On this curved rail a prosthetic thumb swings about the wearer's own thumb-root joint. That joint is the arc's centre and the datum.

A carriage 14 mm long wraps the rail. Its slots are 12.3 mm wide between radii 32.4 and 34.05 mm, with a 10.2 mm opening below. Two right-angled pawl noses, 4.2 mm wide, sit 6° either side of its middle and reach in to radius 33.4. They must lock every 3° over 54° of travel.

The socket supports the rail at radius 31.2 between ±40°. At ±47°, flat steel bosses 31 mm from the centre each have two M3 threads, 5.6 mm apart across the rail. At one end a removable plate, 7.7 × 11.7 × 1.5 mm, goes under the screws and stops the carriage. The other end needs a stop as well.

Loads: 667 N along or across at the carriage, and 1,334 N straight outward. Sweat and grit. 300 a year.

The teeth settle the material. One nose puts at least 667 / cos 45° = 940 N square to its flank, on 4.2 × 0.88 mm: some 250 MPa. Soft titanium would be near yield, so the rail is milled from 420 stainless and hardened to 48 HRC.

The section follows the carriage's slots. A flange 12.2 mm wide and 1.5 mm thick stands on a 10 mm web, which leaves a 1.1 mm lip on each side for the carriage to hook under. Total thickness is 2.8 mm.

The grooves are 0.65 mm deep and sunk between two smooth rims 1.7 mm wide, so the carriage slides on plain metal. There are 25: the noses need 23, and one is spare at each end.

Both feet have a flat sole and clearance holes for M3, countersunk only where no plate lies under the screws. A lug at one foot is part of the rail. The other end stays clear until the plate is screwed on, so the carriage can be fed in there.

The part in CadQuery (millimetres):

```python
"""Rail."""

from math import cos, radians, sin
import cadquery as cq

RAIL_R, RAIL_T, RAIL_HALF, RAIL_ARC, RAIL_CORNER = 34, 2.8, 6.1, 53, 2
FLANGE_T, WEB_HALF = 1.5, 5
RAIL_PITCH = 3
RAIL_GROOVES = 25
RACK_HALF = 4.4
GROOVE_DEPTH = 0.65
FOOT_ANGLE, FOOT_SOLE, FOOT_SCREW_Y = 47, 31, 2.8
STOP_SEAT = 33.6
STOP_T = 1.5
STOP_IN = 4.4
LUG_TOP = 0.6
LUG_FOOT = 1.4
RAIL_UNDER = RAIL_R - RAIL_T
SCREW_HOLE, SCREW_HEAD = 3.2, 5.5  # M3, ISO 14581


def polar(r, angle):
    return r * sin(radians(angle)), r * cos(radians(angle))


RAIL_ROOTS = [RAIL_PITCH * (k - (RAIL_GROOVES - 1) / 2) for k in range(RAIL_GROOVES)]


def sector(inner, outer, start, end, half):
    """Part of a ring, between two angles from z toward x, extruded to half on each side."""
    middle = (start + end) / 2
    return (
        cq.Workplane("XZ")
        .moveTo(*polar(inner, start))
        .threePointArc(polar(inner, middle), polar(inner, end))
        .lineTo(*polar(outer, end))
        .threePointArc(polar(outer, middle), polar(outer, start))
        .close()
        .extrude(half, both=True)
    )


def block(x0, x1, y0, y1, z0, z1):
    return cq.Workplane("XY", origin=(x0, y0, z0)).box(x1 - x0, y1 - y0, z1 - z0, centered=False)


def tilted(body, angle):
    """A body drawn at the top of the rail, moved along the arc."""
    return body.rotate((0, 0, 0), (0, 1, 0), angle)


def foot_plane(angle, height):
    x, z = polar(height, angle)
    return cq.Plane(
        origin=(x, 0, z),
        xDir=(cos(radians(angle)), 0, -sin(radians(angle))),
        normal=(sin(radians(angle)), 0, cos(radians(angle))),
    )


FEET = (FOOT_ANGLE, -FOOT_ANGLE)

rail = sector(RAIL_R - FLANGE_T, RAIL_R, -RAIL_ARC, RAIL_ARC, RAIL_HALF).union(
    sector(RAIL_UNDER, RAIL_R - FLANGE_T, -RAIL_ARC, RAIL_ARC, WEB_HALF)
)

# feet, with the rail's ends cut square and their corners rounded
end = RAIL_R * sin(radians(RAIL_ARC - FOOT_ANGLE))
sole = block(-end, end, -WEB_HALF, WEB_HALF, FOOT_SOLE, RAIL_UNDER + 1)
pocket = block(-9, end - 0.2, -RAIL_HALF, RAIL_HALF, 25, 40).edges("|Z").fillet(RAIL_CORNER)
trim = block(0, 9, -9, 9, 25, 40).cut(pocket)
for foot, turn in zip(FEET, (0, 180)):
    rail = rail.union(tilted(sole, foot))
    rail = rail.cut(tilted(trim.rotate((0, 0, 0), (0, 0, 1), turn), foot))

# rack of right-angled tooth gaps
height = GROOVE_DEPTH + 0.03
root = RAIL_R - GROOVE_DEPTH
groove = (
    cq.Workplane("XZ")
    .polyline([(-height, root + height), (0, root), (height, root + height)])
    .close()
    .extrude(RACK_HALF, both=True)
)
for angle in RAIL_ROOTS:
    rail = rail.cut(tilted(groove, angle))

# seats of the end stop and of the screws
seat = block(-8, 8, -8, 8, STOP_SEAT, 40)
for foot in FEET:
    rail = rail.cut(tilted(seat, foot))

# lug that stops the carriage
top = STOP_SEAT + STOP_T
lug = (
    cq.Workplane("XZ")
    .polyline([
        (STOP_IN, RAIL_R - 1),
        (STOP_IN, top),
        (STOP_IN - LUG_TOP, top),
        (STOP_IN - LUG_FOOT, STOP_SEAT),
    ])
    .close()
    .extrude(RACK_HALF, both=True)
)
rail = rail.union(tilted(lug, FEET[1]))

# screws: the first foot's heads sit in the end stop, the second's in the rail
screws = [(0, FOOT_SCREW_Y), (0, -FOOT_SCREW_Y)]
rail = (
    rail.copyWorkplane(cq.Workplane(foot_plane(FEET[0], STOP_SEAT)))
    .pushPoints(screws)
    .hole(SCREW_HOLE)
)
rail = (
    rail.copyWorkplane(cq.Workplane(foot_plane(FEET[1], STOP_SEAT)))
    .pushPoints(screws)
    .cskHole(SCREW_HOLE, SCREW_HEAD, 90)
)

result = rail
```
